Rear end shield of a servo motor, IP67, 60,000 a year. Datum: frame's rear face, z toward the encoder; Y up, angles from +X.

- Frame: bore 123, 5 deep, O-ring 1.5; M6 at (-34.5, 59), every 90°.
- Steel bearing sleeve: 52.09 outside, z 12 to 28, pressed in; 497 N radial, 100 N spring thrust at z 28. Shaft 14 passes behind.
- Power receptacle: 35 square, facing up at y 76.5, z 19; M3 on a 27 square; three leads and an earth pass down.
- Phase plug: seat z 22.8, facing forward, M3 at (±13, 33). Earth lug: M4, radius 41.5, 30°, bare metal.
- Encoder: face z 41, pilot 39.98 x 2; M3 at radius 24.5, 90/210/320°; 3 mm dowel at 0°.
- Cover: face z 41, spigot 76.96 x 4.5; M3 on a 103 circle from 61°, every 90°.
- Wiring reaches z 15.5, radii 40 to 52. The coils' insulators reach z 5, out to radius 56.5; the wiring's carrier z 6.8, out to radius 55.3, with grooved walls to z 9.8 at radii 40 to 53.1 and a collar to z 11.2 at radii 25 to 26.5.

If a die is used, it may have one side slide.

So many seats in one housing call for a casting: A380, die-cast, with 0.6 mm of stock on the main machined faces. The receptacle's tower is the only feature that faces sideways, and it takes the one slide allowed. Its core opens into the room for the leads.

The front spigot and the 52.00 bore for the sleeve are turned from the same side. Four ribs tie the bearing hub to the outer wall. Behind the sleeve, a 15 mm hole leaves 0.5 round the shaft, which keeps grease from the encoder.

The encoder's bore of 40 and the cover's of 77 are turned from the rear. Two notches in the collar let a blade lift the cover off its seal. All cover screws sit in blind holes outside the O-ring, so they need no seals.

Fins at a pitch of 6 mm add cooling surface: eleven a side, and fewer on top, beside the tower. They run along the die's draw. The earth seat is spot-faced after casting and kept free of paint.

The model, in CadQuery:

```python
"""Rear bracket. Z starts at the motor's mounting face, so the brief's datum, the frame's rear face, lies at Z 64."""

from math import cos, radians, sin, sqrt, tan
import cadquery as cq

STOCK = 0.6  # on the faces of a die casting that are machined
DRAFT = 1
CAST_EDGE = 0.6
LEAD_IN = 0.5
TAP_DRILL = {2.5: 2.05, 3: 2.5, 4: 3.3, 5: 4.2, 6: 5}
CLEAR = {2.5: 2.9, 3: 3.4, 4: 4.5, 6: 6.6, 8: 9}
DOWEL_D = 3
DOWEL_SLIP = DOWEL_D + 0.04
DOWEL_DRILL = DOWEL_D - 0.2
FLANGE_DIAGONAL = 165
RIB_T = 3
FRAME_Z, FRAME_L, FRAME_D, FRAME_FLAT = 18, 46, 128.5, 64.75
FRAME_END = FRAME_Z + FRAME_L
STEP_IN, STEP_TOP, PAD_IN, RIBS_OUT, BOSS_OUT, BOSS_FOOT = 23.5, 62, 27.5, 38, 40, 42
BOLT_AT = (-34.5, 59)
SPIGOT_L, SPIGOT_BORE, SPIGOT_PLAY, RABBET_D = 4.5, 115.4, 0.04, 123  # joint with the frame; the cover's spigot is as long
GROOVE_W = 2
GROOVE_DEPTH = 1.15
GROOVE_LAND = 1
PLATE_Z, BOSS_Z, BACK_Z, COLLAR_Z, COLLAR_D = 68, 73, 97, 105, 89
BODY_R, FLOOR_R, FIN_R = (62, 58.5), (60, 56), (64.1, 61.5)  # at the plate and at the back
FIN_FIRST, FIN_PITCH, FINS, FIN_T, FIN_CREST, PLATE_NICK = -24, 6, 11, 3.2, 0.8, 2.5
TOWER_Z, TOWER, TOWER_TOP, TOWER_FOOT, TOWER_CORNER, TOWER_SCREWS, TOWER_BLEND = 83, 35, 76.5, 56, 4, 27, 3
TOWER_BORE, TOWER_BOSS_D, WINDOW_W, WINDOW_L, WINDOW_Z, TOWER_TAP_DEPTH = 27, 7, 24, 18, 83, 8
ROOM_R, WALL_Z, BACK_WALL_Z, REAR_HUB_D, SHAFT_HOLE = 53, 92, 93.5, 61, 15
EARTH_R, EARTH_ANGLE, EARTH_BOSS_D, EARTH_SEAT_D, EARTH_TAP_DEPTH = 41.5, 30, 9, 10, 7.5
REAR_RIBS, REAR_RIB_Z, PLUG_TAP_DEPTH = (EARTH_ANGLE, 180, 225, 315), 86, 7
EARTH_Z = REAR_RIB_Z + STOCK  # the earth lug's seat is spot-faced and stays bare
PLUG_Z = REAR_RIB_Z + 0.8  # the phase plug's seat: the plug stops short of its header's floor on the tallest stator
SEAT_BORE, SEAT_D, POST_PCD, POST_D, SMALL_TAP_DEPTH = 40, 47, 49, 7.5, 8  # encoder seat
POST_ANGLES, PIN_ANGLES, PIN_HOLE_DEPTH = (90, 210, 320), (0, 180), 4  # uneven, so that the encoder fits one way only
PRY_ANGLES, PRY_R, PRY_W, PRY_DEPTH = (90, 270), 41, 8, 1.5  # notches for a blade that lifts the cover off its O-ring
EAR_PCD = 103
EAR_ANGLE = 61
EAR_D = 7.5
EAR_FOOT = 22
COVER_SPIGOT_D = 77
REAR_BEARING_Z = 76
LINER_D = 52
PHASE_EARS = [(-13, 33), (13, 33)]
CARRIER_SKIRT = 2


def polar(r, angle):
    return r * cos(radians(angle)), r * sin(radians(angle))


def circle_of(pcd, count, first=0):
    return [polar(pcd / 2, first + k * 360 / count) for k in range(count)]


def square_of(side):
    return [(x * side / 2, y * side / 2) for x, y in ((1, 1), (-1, 1), (-1, -1), (1, -1))]


def level(z):
    return cq.Workplane("XY", origin=(0, 0, z))


def turn(angle):
    return cq.Location((0, 0, 0), (0, 0, 1), angle)


def on_pad(part, y, z, way=1):
    """Lays a part that was drawn up from XY on a connector's seat, pointing out of it (1) or into it (-1)."""
    return part.rotate((0, 0, 0), (1, 0, 0), -90 * way).translate((0, y, z))


def on_each_side(x, y):
    return [(x, y), (-y, x), (-x, -y), (y, -x)]


SIDES = [turn(angle) for angle in (0, 90, 180, 270)]
BOLTS = on_each_side(*BOLT_AT)
EARS = circle_of(EAR_PCD, 4, EAR_ANGLE)
EARTH_AT = polar(EARTH_R, EARTH_ANGLE)
POSTS, BOARD_PINS = ([polar(POST_PCD / 2, a) for a in angles] for angles in (POST_ANGLES, PIN_ANGLES))


def closed(*points):
    """Closed wire through the points."""
    return cq.Wire.makePolygon([cq.Vector(*p) for p in points], close=True)


def rounded(width, height, r):
    return cq.Sketch().rect(width, height).vertices().fillet(r)


def section(*points):
    """Half section for a revolve, from (radius, z); a third number rounds that corner."""
    half = cq.Sketch().face(closed(*[p[:2] for p in points]))
    for p in points:
        if len(p) > 2:
            half = half.reset().vertices(cq.NearestToPointSelector((p[0], p[1], 0))).fillet(p[2])
    return cq.Workplane("XZ").placeSketch(half.reset())


def spigot(d, root, way):
    """Outline of a spigot with its O-ring groove, from its root to its end."""
    r, land = (d - SPIGOT_PLAY) / 2, root + way * GROOVE_LAND
    far, end = land + way * GROOVE_W, root + way * SPIGOT_L
    return [(r, root), (r, land), (r - GROOVE_DEPTH, land), (r - GROOVE_DEPTH, far), (r, far), (r, end - way * LEAD_IN), (r - LEAD_IN, end)]


def frame_outline(flats):
    """The round body with a bolt boss and a rib pad on each side; the sides in flats are filled between the two."""
    top, root = FRAME_FLAT, FRAME_D / 2 - 18
    boss = closed((-BOSS_FOOT, root), (-STEP_IN, root), (-STEP_IN, STEP_TOP), (-PAD_IN, STEP_TOP), (-PAD_IN, top), (-BOSS_OUT, top))
    ribs = closed((STEP_IN, root), (RIBS_OUT, root), (RIBS_OUT, top), (PAD_IN, top), (PAD_IN, STEP_TOP), (STEP_IN, STEP_TOP))
    return (
        cq.Sketch()
        .circle(FRAME_D / 2)
        .push(SIDES)
        .face(boss)
        .push(SIDES)
        .face(ribs)
        .push([turn(angle) * cq.Location((-PLATE_NICK / 2, top / 2, 0)) for angle in flats])
        .rect(2 * PAD_IN - PLATE_NICK, top)
        .reset()
        .clean()
    )


def ear_outline():
    """The four lugs of the cover's screws, without the collar."""
    foot, tip = COLLAR_D / 2 - 3, EAR_PCD / 2
    lug = closed((foot, -EAR_FOOT / 2), (tip + EAR_D / 2, -EAR_D / 2), (tip + EAR_D / 2, EAR_D / 2), (foot, EAR_FOOT / 2))
    lug = lug.fillet2D(EAR_D / 3, [v for v in lug.Vertices() if v.X > tip])
    return cq.Sketch().push([turn(EAR_ANGLE + k * 90) for k in range(4)]).face(lug).reset()


def cast_lugs(outline, z, height, draft):
    """Drawn up from the parting face, with rounded top edges."""
    return level(z).placeSketch(outline).extrude(height, taper=draft).faces(">Z").edges().fillet(CAST_EDGE)


def cones(points, z, r_low, r_high, height):
    """A cone at each point, standing on level z."""
    return cq.Workplane().newObject([cq.Solid.makeCone(r_low, r_high, height, cq.Vector(x, y, z)) for x, y in points])


def tapped(seats, size, depth, way=-1):
    """A blind tapped hole at each seat, drilled on past the thread."""
    thread = seats.circle(size / 2).extrude(way * depth)
    return thread.union(seats.circle(TAP_DRILL[size] / 2).extrude(way * drill_depth(size, depth)))


def reamed(seats, d, depth):
    """A blind dowel hole at each seat, drilled on past the reamer."""
    fit = seats.circle(d / 2).extrude(-depth)
    return fit.union(seats.circle(DOWEL_DRILL / 2).extrude(-depth - 1))


def drill_depth(size, depth):
    return depth + round(2.5 * (size - TAP_DRILL[size]), 1)


def cone_section(radii, edge, end=BACK_Z):
    return section((0, PLATE_Z - 1), (radii[0], PLATE_Z - 1), (radii[1], end, edge), (0, end))


def bracket_fins():
    """Eleven fins with rounded crests on each side; on top, the plain quarter beside the connector's tower takes the place of the first two."""
    side = (
        level(PLATE_Z - 1)
        .pushPoints([(FIN_FIRST + k * FIN_PITCH, FLOOR_R[1] - 2) for k in range(FINS)])
        .rect(FIN_T, 26)
        .extrude(BACK_Z - PLATE_Z + 2, taper=DRAFT)
        .intersect(cone_section(FIN_R, 2, BACK_Z - 0.2).revolve())
        .faces("%CONE")
        .edges()
        .filter(lambda e: e.Length() > 4 * FIN_T)
        .fillet(FIN_CREST)
    )
    fins = sorted(side.solids().vals(), key=lambda fin: fin.Center().x)
    return cq.Workplane().newObject([fin.moved(SIDES[quarter]) for quarter in range(4) for fin in fins[0 if quarter else 2:]])


def bracket_shoulders():
    """The plain quarters of the body, between the finned sides; one runs on to the tower."""
    last = FIN_FIRST + (FINS - 1) * FIN_PITCH
    quarters = (
        cq.Sketch()
        .push([side * cq.Location((last + 15, 15 - FIN_FIRST, 0)) for side in SIDES])
        .rect(30, 30)
        .push([(-15, last + 15)])
        .rect(30, 30)
        .reset()
        .clean()
    )
    return (
        level(PLATE_Z - 1)
        .placeSketch(quarters)
        .extrude(BACK_Z - PLATE_Z + 2, taper=DRAFT)
        .intersect(cone_section(BODY_R, 1.5).revolve())
    )


def tower_cove():
    """Blends that quarter into the tower's wall."""
    wall, sunk = -TOWER / 2, 0.05
    blends = []
    for z, r in zip((PLATE_Z - 1, BACK_Z), BODY_R):
        corner = wall, sqrt(r ** 2 - wall ** 2)
        blend = (
            cq.Sketch()
            .circle(r - sunk)
            .push([(0, TOWER_TOP / 2)])
            .rect(-2 * wall, TOWER_TOP)
            .clean()
            .reset()
            .vertices(cq.NearestToPointSelector((*corner, 0)))
            .fillet(TOWER_BLEND)
            .reset()
            .push([corner])
            .rect(3 * TOWER_BLEND, 3 * TOWER_BLEND, mode="i")
            .reset()
        )
        blends.append(blend.moved(cq.Location((0, 0, z))))
    cove = cq.Workplane().placeSketch(*blends).loft()
    return cove.cut(level(BACK_Z - 1.5).rect(200, 200).extrude(10))


def tower_pocket(inset):
    """The tower's bore around its screw bosses, drawn in by inset."""
    side, at = TOWER_BORE + 1 - 2 * inset, TOWER_SCREWS / 2
    return (
        cq.Sketch()
        .rect(side, side)
        .push([turned * cq.Location((at, at, 0)) for turned in SIDES])
        .circle(TOWER_BOSS_D / 2 + inset, mode="s")
        .clean()
        .reset()
        .vertices()
        .fillet(1.5 - inset)
        .reset()
    )


def tower_core():
    """The way for the leads, from the receptacle's seat down into the bracket."""
    depth = TOWER_TOP + STOCK - FLOOR_R[0]
    end = tower_pocket(depth * tan(radians(1.5 * DRAFT))).moved(cq.Location((0, 0, depth)))
    pocket = cq.Workplane().placeSketch(tower_pocket(0), end).loft()
    window = cq.Workplane().placeSketch(rounded(WINDOW_W, WINDOW_L, 3)).extrude(12, taper=2 * DRAFT)
    return on_pad(pocket, TOWER_TOP + STOCK, TOWER_Z, -1).union(on_pad(window, FLOOR_R[0] + 1, WINDOW_Z, -1))


def bracket_room():
    """The room behind the coils, less the bearing hub, its ribs and the bosses of the earth lug and the phase plug."""
    start, hub, bore = FRAME_END - SPIGOT_L - STOCK, REAR_BEARING_Z - STOCK, LINER_D / 2 - STOCK
    top, slope = BACK_WALL_Z + 1, tan(radians(2 * DRAFT))
    room = section((0, start), (SPIGOT_BORE / 2, start), (SPIGOT_BORE / 2 - 0.4, PLATE_Z), (ROOM_R, BACK_WALL_Z, 2), (REAR_HUB_D / 2 + 0.6, BACK_WALL_Z, 1.5), (REAR_HUB_D / 2, hub), (0, hub)).revolve()

    ribs = (
        cq.Sketch()
        .push([turn(a) * cq.Location(((REAR_HUB_D / 2 + ROOM_R) / 2, 0, 0)) for a in REAR_RIBS])
        .rect(ROOM_R - REAR_HUB_D / 2 + 6, RIB_T + 0.5)
        .reset()
    )
    room = room.cut(level(top).placeSketch(ribs).extrude(REAR_RIB_Z - top, taper=2 * DRAFT))
    earth_r, earth_h = EARTH_BOSS_D / 2 + 0.3, top - REAR_RIB_Z
    room = room.cut(cones([EARTH_AT], REAR_RIB_Z, earth_r - earth_h * slope, earth_r, earth_h))

    plug_h = top - PLUG_Z
    inset = plug_h * slope
    for x, y in PHASE_EARS:
        boss = (
            cq.Workplane("XY", origin=(x, y - 3, PLUG_Z))
            .slot2D(6 + POST_D - 2 * inset, POST_D - 2 * inset, 90)
            .workplane(offset=plug_h)
            .slot2D(6 + POST_D, POST_D, 90)
            .loft()
        )
        room = room.cut(boss)

    # core out the lugs of the cover's screws
    room = room.union(cones(circle_of(COLLAR_D, 4, EAR_ANGLE), WALL_Z - 1, EAR_D / 2, EAR_D / 2 - 0.6, COLLAR_Z - WALL_Z - 2))
    return room.union(section((0, hub), (bore, hub), (bore - 0.4, WALL_Z - STOCK), (SHAFT_HOLE / 2 - STOCK, WALL_Z - STOCK), (SHAFT_HOLE / 2 - STOCK - 0.2, BACK_Z), (0, BACK_Z)).revolve())


def rear_bracket_casting():
    face, back, start = FRAME_END - STOCK, COLLAR_Z + STOCK, FRAME_END - SPIGOT_L - STOCK
    casting = level(face).placeSketch(frame_outline(flats=(90, 180, 270))).extrude(PLATE_Z - face, taper=DRAFT)
    boss = closed((-BOSS_FOOT, FRAME_D / 2 - 18), (-PAD_IN, FRAME_D / 2 - 18), (-PAD_IN, FRAME_FLAT), (-BOSS_OUT, FRAME_FLAT))
    bosses = cq.Sketch().push(SIDES).face(boss).reset()
    casting = (
        casting.union(cast_lugs(bosses, face, BOSS_Z - face, DRAFT))
        .union(section((0, start), (RABBET_D / 2 + STOCK, start), (RABBET_D / 2 + STOCK + 0.2, face), (0, face)).revolve())
        .union(cone_section(FLOOR_R, 1).revolve())
        .union(bracket_shoulders())
        .union(bracket_fins())
    )

    # collar and lugs for the cover, and the encoder's seat inside them
    collar = ear_outline().circle(COLLAR_D / 2 + 0.2).clean()
    notches = (
        cq.Sketch()
        .push([polar(PRY_R + PRY_W / 2, a) for a in PRY_ANGLES])
        .rect(PRY_W, PRY_W)
        .reset()
        .vertices()
        .fillet(1)
        .reset()
    )
    casting = (
        casting.union(level(BACK_Z - 1).placeSketch(collar).extrude(back - BACK_Z + 1, taper=DRAFT))
        .cut(section((COVER_SPIGOT_D / 2 - STOCK, back), (COVER_SPIGOT_D / 2 - STOCK - 0.3, BACK_Z, 1), (SEAT_D / 2 + 0.4, BACK_Z, 1), (SEAT_D / 2, back)).revolve())
        .cut(level(back).placeSketch(notches).extrude(-PRY_DEPTH - STOCK, taper=5 * DRAFT))
        .union(cones([*POSTS, BOARD_PINS[0]], BACK_Z - 1, POST_D / 2 + 0.4, POST_D / 2, back - BACK_Z + 1))
        .cut(section((0, back), (SEAT_BORE / 2 - STOCK, back), (SEAT_BORE / 2 - STOCK - 0.3, BACK_Z, 1), (0, BACK_Z)).revolve())
    )

    # tower of the power receptacle
    tower = (
        cq.Workplane()
        .placeSketch(rounded(TOWER + 0.8, TOWER + 0.8, TOWER_CORNER + 0.4))
        .extrude(TOWER_TOP + STOCK - TOWER_FOOT + 4, taper=DRAFT)
    )
    above = cq.Workplane(cq.Plane((0, TOWER_FOOT - 3, BACK_Z), (1, 0, 0), (0, 1, -0.6))).rect(100, 100).extrude(60)
    return (
        casting.union(on_pad(tower, TOWER_FOOT - 4, TOWER_Z).intersect(above))
        .union(tower_cove())
        .cut(bracket_room())
        .cut(tower_core())
        .cut(cones(BOLTS, face, CLEAR[6] / 2 - 0.55, CLEAR[6] / 2 - 0.3, BOSS_Z - face))
    )


LINER_SEAT = [(REAR_HUB_D / 2 + 1, REAR_BEARING_Z), (LINER_D / 2 + LEAD_IN, REAR_BEARING_Z), (LINER_D / 2, REAR_BEARING_Z + LEAD_IN), (LINER_D / 2, WALL_Z), (SHAFT_HOLE / 2, WALL_Z), (SHAFT_HOLE / 2, BACK_Z + 1)]
COVER_SEAT = [(COVER_SPIGOT_D / 2 + LEAD_IN, COLLAR_Z), (COVER_SPIGOT_D / 2, COLLAR_Z - 0.9), (COVER_SPIGOT_D / 2, COLLAR_Z - SPIGOT_L - 1), (COVER_SPIGOT_D / 2 - 1.5, COLLAR_Z - SPIGOT_L - 1)]
ENCODER_SEAT = [(SEAT_BORE / 2 + LEAD_IN, COLLAR_Z), (SEAT_BORE / 2, COLLAR_Z - LEAD_IN), (SEAT_BORE / 2, COLLAR_Z - CARRIER_SKIRT - 1), (SEAT_BORE / 2 - 1.5, COLLAR_Z - CARRIER_SKIRT - 1)]

out, spigot_end = FLANGE_DIAGONAL / 2, FRAME_END - SPIGOT_L
bracket = rear_bracket_casting()
# joint face, spigot and the liner's seat
bracket = bracket.cut(section((out, FRAME_END), *spigot(RABBET_D, FRAME_END, -1), (LINER_SEAT[0][0], spigot_end), *LINER_SEAT, (0, LINER_SEAT[-1][1]), (0, spigot_end - 2), (out, spigot_end - 2)).revolve())
# seats of the cover and the encoder
bracket = bracket.cut(section((out, COLLAR_Z), *COVER_SEAT, (COVER_SEAT[-1][0], COLLAR_Z), *ENCODER_SEAT, (0, ENCODER_SEAT[-1][1]), (0, COLLAR_Z + 2), (out, COLLAR_Z + 2)).revolve())

tower_seat = cq.Workplane(cq.Plane((0, TOWER_TOP, TOWER_Z), (1, 0, 0), (0, 1, 0)))
bracket = (
    bracket.cut(level(BOSS_Z).pushPoints(BOLTS).circle(CLEAR[6] / 2).extrude(FRAME_END - BOSS_Z))
    .cut(tapped(level(COLLAR_Z).pushPoints(EARS + POSTS), 3, SMALL_TAP_DEPTH))
    .cut(reamed(level(COLLAR_Z).pushPoints([BOARD_PINS[0]]), DOWEL_SLIP, PIN_HOLE_DEPTH))
    .cut(level(EARTH_Z).pushPoints([EARTH_AT]).circle(EARTH_SEAT_D / 2).extrude(-2 * STOCK))
    .cut(tapped(level(EARTH_Z).pushPoints([EARTH_AT]), 4, EARTH_TAP_DEPTH, way=1))
    .cut(tapped(level(PLUG_Z).pushPoints(PHASE_EARS), 3, PLUG_TAP_DEPTH, way=1))
    .cut(tower_seat.rect(TOWER + 2, TOWER + 2).extrude(2))
    .cut(tapped(tower_seat.pushPoints(square_of(TOWER_SCREWS)), 3, TOWER_TAP_DEPTH))
)

result = bracket
```
